The housing of a blown servo motor holds the stator against 280 N m of peak torque and passes 1.4 kW of heat to air driven along its outside, at up to 90 °C. Measured back from its front face, the steel stator (175.25 mm diameter) lies from 70 to 310 mm; end shields with 174.92 mm registers, 10 mm long and each with an O-ring, close both ends, 380 mm apart, each on eight M8 screws at 35 and 91 mm from the centre planes. Four M12 bolts with 24 mm washers reach the front shield from behind, on a 215 mm circle at the corners. From 96 mm back a square air jacket stands on flats 200 mm apart, held on each side by four M4 screws (106 mm apart, at 119 and 364 mm), its inside corners 130 mm from the axis. Feet (M8, 106 mm apart) join below at 21 and 337 mm, a terminal box (four M5, 64 × 19 mm) on top at 337 mm. The winding's leads rise into the box through a 24 mm bush midway between those four screws. An M4 earth screw goes into one side, 9 mm back and 53 mm above the axis. We need 1,500 a year.

The section hardly changes along the length and needs cooling fins, so it is extruded in 6063-T6, then bored. The bore is 175 mm, which makes the stator 0.25 mm tight. Aluminium outgrows steel by 175 × 11.5e-6 × 70 = 0.14 mm at 90 °C, and 0.11 mm of grip remains.

The extruded bore is 3 mm smaller. A band of it is left standing near the front as a 1.5 mm shoulder that stops the stator at 70 mm.

Each corner is notched to a 13 mm radius centred on its M12 bolt, 1 mm clear of the washer. That leaves 7 mm of wall on the diagonal. Five fins, 2.2 mm thick at 7 mm pitch, fill each corner and reach up to 127 mm from the axis, inside the jacket's 130. They are cut away over the front 100 mm to give the bolts and a socket room.

The part in CadQuery (millimetres):

```python
"""Housing. z runs forward along the shaft and y up; z = 0 lies 18 mm ahead of the housing's front face, which is at z = -18."""

import math
import cadquery as cq

FRAME = 200
FLANGE_T = 18
TIE_A = 35
TIE_B = 91
TIE_PORT_D = 6
HOUSING_L, BORE, HOUSING_LEAD = 380, 175, 0.4
HOUSING_END = -FLANGE_T - HOUSING_L
BORE_STOCK, MOUTH_L = 1.5, 14  # a band of the extruded bore is left standing as the stator's shoulder
NOTCH, NOTCH_R = 63, 13  # round the flange's M12 bolts, with room for washer and socket
DUCT_FIN_T, DUCT_FIN_PITCH, DUCT_FIN_TIPS = 2.2, 7, (124, 127, 127, 127, 124)  # in the corner ducts; the tips are measured along the diagonal
SLOT_AT, SLOT_W, SLOT_DEPTH = 53, 9, 5
REED_AT, REED_W, REED_DEPTH = (41, 68), 2.5, 1
SPARE_Z = -27
JACKET_FRONT = -114
DUCT_FIN_FRONT = JACKET_FRONT - 4
JACKET_SCREW_Z = (-137, -382)
STACK_FRONT = -88
FRONT_FOOT_Z = -39
NECK_Z = -355
NECK_SCREWS = (19, 64)
LEAD_HOLE_D = 24
PITCH = {3: 0.5, 4: 0.7, 5: 0.8, 6: 1, 8: 1.25, 12: 1.75, 16: 1.5, 32: 1.5}


def tan(degrees):
    return math.tan(math.radians(degrees))


def polar(r, degrees):
    return r * math.cos(math.radians(degrees)), r * math.sin(math.radians(degrees))


def corners(a, b, x=0, y=0):
    return [(x + i * a / 2, y + j * b / 2) for i in (-1, 1) for j in (-1, 1)]


def fourfold(eighth):
    """The whole outline of a square section from the eighth that runs from +y to the diagonal."""
    quarter = eighth + [(v, u) for u, v in eighth[::-1]]
    return [p for k in range(4) for u, v in quarter for p in [((u, v), (v, -u), (-u, -v), (-v, u))[k]]]


def groove(at, width, depth, face):
    return [(at - width / 2, face), (at - width / 2, face - depth), (at + width / 2, face - depth), (at + width / 2, face)]


def spin(profile):
    return cq.Workplane("XZ").polyline(profile).close().revolve(360, (0, 0, 0), (0, 1, 0))


def drill_size(kind, d, depth):
    """Diameter and full depth of the drill: a tap drill goes three pitches past the thread."""
    if kind == "tap":
        return round(d - PITCH[d] + 0.01, 1), depth + 3 * PITCH[d]
    return d, depth


def holes(plane, points, kind, d, depth, mouth=0):
    """The solids to be cut away for a set of like holes."""
    drill_d, drill_depth = drill_size(kind, d, depth)
    r, point = d / 2, drill_d / 2 / tan(59)
    rim = [(mouth / 2, 0), (r, r - mouth / 2)] if mouth else [(r, 0)]
    thread = [(r, -depth), (drill_d / 2, -depth)] if kind == "tap" else []
    tool = spin([(0, 0), *rim, *thread, (drill_d / 2, -drill_depth), (0, -drill_depth - point)]).val()
    return cq.Workplane(plane).pushPoints(points).eachpoint(lambda loc: tool.moved(loc), useLocalCoordinates=True)


def facing_front(z):
    return cq.Plane((0, 0, z), (1, 0, 0), (0, 0, 1))


def facing_rear(z):
    return cq.Plane((0, 0, z), (-1, 0, 0), (0, 0, -1))


def motor_side(degrees, at):
    """A side of the motor (0 far, 90 top, 180 near, 270 bottom); its points are (across, z)."""
    return cq.Plane((*polar(at, degrees), 0), (*polar(1, degrees + 90), 0), (*polar(1, degrees), 0))


TIES, TIE_PORTS = fourfold([(TIE_A, TIE_B)]), corners(2 * TIE_B, 2 * TIE_A)


def slot_pairs(*zs):
    return [(u, z) for z in zs for u in (-SLOT_AT, SLOT_AT)]


SIDES = (0, 90, 180, 270)
SLOT_FLOOR = FRAME / 2 - SLOT_DEPTH
NECK_POINTS = corners(NECK_SCREWS[1], NECK_SCREWS[0], 0, NECK_Z)
HOUSING_END_HOLES = [holes(facing_front(-FLANGE_T), TIES, "tap", 8, 18, 8.6), holes(facing_rear(HOUSING_END), TIES, "tap", 8, 16, 8.6)]
HOUSING_SIDE_HOLES = [
    *[holes(motor_side(side, SLOT_FLOOR), slot_pairs(*JACKET_SCREW_Z), "tap", 4, 10) for side in SIDES],
    holes(motor_side(180, SLOT_FLOOR), [(-SLOT_AT, SPARE_Z)], "tap", 4, 10),
    holes(motor_side(270, SLOT_FLOOR), slot_pairs(FRONT_FOOT_Z, NECK_Z), "tap", 8, 14),
    holes(motor_side(90, FRAME / 2), NECK_POINTS, "tap", 5, 11, 5.6),
    holes(motor_side(90, FRAME / 2), [(0, NECK_Z)], "drill", LEAD_HOLE_D + 1, 16),
]


def edge_at(*place):
    """Picks the lengthwise edges at these distances from the two middle planes, in either order."""
    return lambda e: sorted(round(abs(v), 3) for v in (e.Center().x, e.Center().y)) == sorted(place)


def housing_body():
    face = FRAME / 2
    eighth = [*groove(REED_AT[0], REED_W, REED_DEPTH, face), *groove(SLOT_AT, SLOT_W, SLOT_DEPTH, face), (NOTCH, face), (NOTCH, NOTCH)]
    return (
        cq.Workplane(facing_front(HOUSING_END))
        .polyline(list(dict.fromkeys(fourfold(eighth))))
        .close()
        .extrude(HOUSING_L)
        .edges("|Z")
        .filter(edge_at(NOTCH, NOTCH))
        .fillet(NOTCH_R)
        .edges("|Z")
        .filter(edge_at(NOTCH, face))
        .fillet(2.5)
    )


def duct_fins():
    """The five fins of one corner, lying along +x."""
    fins = cq.Workplane(facing_front(HOUSING_END))
    for k, tip in enumerate(DUCT_FIN_TIPS):
        fins = fins.moveTo((tip + BORE / 2) / 2, (k - 2) * DUCT_FIN_PITCH).slot2D(tip - BORE / 2, DUCT_FIN_T)
    return fins.extrude(DUCT_FIN_FRONT - HOUSING_END)  # ahead of the jacket the fins make way for the flange's bolts


def housing_bores(r):
    """The seat of the stator and rear shield, and that of the front shield, with lead-ins for stator and O-rings."""
    return [[(r + HOUSING_LEAD, z), (r, z + 3 * HOUSING_LEAD * way), (r, end)] for z, way, end in ((HOUSING_END, 1, STACK_FRONT), (-FLANGE_T, -1, -FLANGE_T - MOUTH_L))]


housing = housing_body()
fins = duct_fins()
for side in SIDES:
    housing = housing.union(fins.rotate((0, 0, 0), (0, 0, 1), side + 45))

housing = (
    housing.faces(">Z")
    .workplane(origin=(0, 0, -FLANGE_T))
    .circle(BORE / 2 - BORE_STOCK)
    .pushPoints(TIE_PORTS)  # four tie holes run right through, to bolt it down for boring
    .circle(TIE_PORT_D / 2)
    .cutThruAll()
)
for bore in housing_bores(BORE / 2):
    housing = housing.cut(spin([(0, bore[0][1]), *bore, (0, bore[-1][1])]))
for tools in HOUSING_END_HOLES + HOUSING_SIDE_HOLES:
    housing = housing.cut(tools)

result = housing
```
